A cable bundle about 44 mm thick runs along the outside of a robot's arm and is tied at three places, each with one of these brackets, so 1,440 are needed a year. Each place is a flat pad with two M8 threads 100 mm apart; the bundle runs parallel to the line through them, its axis 46 mm to one side and 34 mm above the pad, which extends at least 18 mm to each side of that line, with free space out to 34 mm toward the bundle and 28 mm away from it. The arm's swings tug at the bundle with up to 100 N in any direction, and the bracket must hold it with ordinary cable ties, without sharp edges, among welding spatter.

An angle does this with one bend. The foot takes the two M8 screws, and the upright stands between them and the bundle, which lies against its outer face. The upright is 24 mm from the screw line, leaving about 14 mm beside each head for the key.

Each tie passes through a pair of slots, 14 by 5 mm, 12 mm above and below the bundle's axis, so it pulls the bundle square against the plate. There are two pairs, 100 mm apart. Two ties keep the bundle from pivoting on the bracket.

The sheet is 3 mm DC01, 140 mm long and 58 mm high. A 100 N pull square to the upright, at 34 mm height, stresses the bend to 3,400 / 210 = 16 MPa. In the worst direction the pull has a lever of √(46² + 34²) = 57 mm about the screw line, and stresses the foot across its two holes to 5,700 / 183 = 31 MPa. DC01 yields at 140 MPa or more, so stiffness and handling set the thickness, not strength. It is laser-cut, rounded at its edges while still flat, bent and powder coated. The coating draws thin over a sharp edge and does not blunt it, and on square edges and corners the cables and ties would chafe. So the four outer corners have a radius of 5 mm, and all edges, those of the slots too, are rounded to 0.5 mm ahead of the coating.

The part in CadQuery (millimetres):

```python
"""Cable bracket. The pad is at Z = 0, the line through the two screws at Y = 48, and the bundle's axis at Y = 2."""

import cadquery as cq

THICKNESS, BEND_RADIUS = 3, 3
BRACKET_LENGTH = 140  # the bundle runs along X
BRACKET_BOLTS = [(x, 48) for x in (-50, 50)]
CLEARANCE = 9
BUNDLE_UP = 34
CORNER, EDGE = 5, 0.5  # radii that spare the cables and ties; the edges are rounded before the coating, which would not blunt them

outer = BEND_RADIUS + THICKNESS

bracket = (
    cq.Workplane("YZ", origin=(-BRACKET_LENGTH / 2, 0, 0))
    .moveTo(24, 58)
    .lineTo(24, outer)
    .tangentArcPoint((outer, -outer))
    .lineTo(62, 0)
    .lineTo(62, THICKNESS)
    .lineTo(24 + outer, THICKNESS)
    .tangentArcPoint((-BEND_RADIUS, BEND_RADIUS))
    .lineTo(24 + THICKNESS, 58)
    .close()
    .extrude(BRACKET_LENGTH)
    .edges("(|Y and >Z) or (|Z and >Y)")
    .fillet(CORNER)  # the four outer corners
)

# slots for cable ties
slot = cq.Workplane("XY").box(14, 10, 5).edges("|Y").fillet(2)
for x in (-50, 50):
    for z in (BUNDLE_UP - 12, BUNDLE_UP + 12):
        bracket = bracket.cut(slot.translate((x, 25, z)))

bracket = bracket.cut(
    cq.Workplane("XY", origin=(0, 0, -0.5))
    .pushPoints(BRACKET_BOLTS)
    .circle(CLEARANCE / 2)
    .extrude(THICKNESS + 0.5)
)

# All edges but the short ones through the sheet and the full-length lines where the bend begins and ends, which are smooth
result = (
    bracket.edges()
    .filter(lambda e: abs(e.Length() - THICKNESS) > 0.01 and abs(e.Length() - BRACKET_LENGTH) > 0.01)
    .fillet(EDGE)
)
```
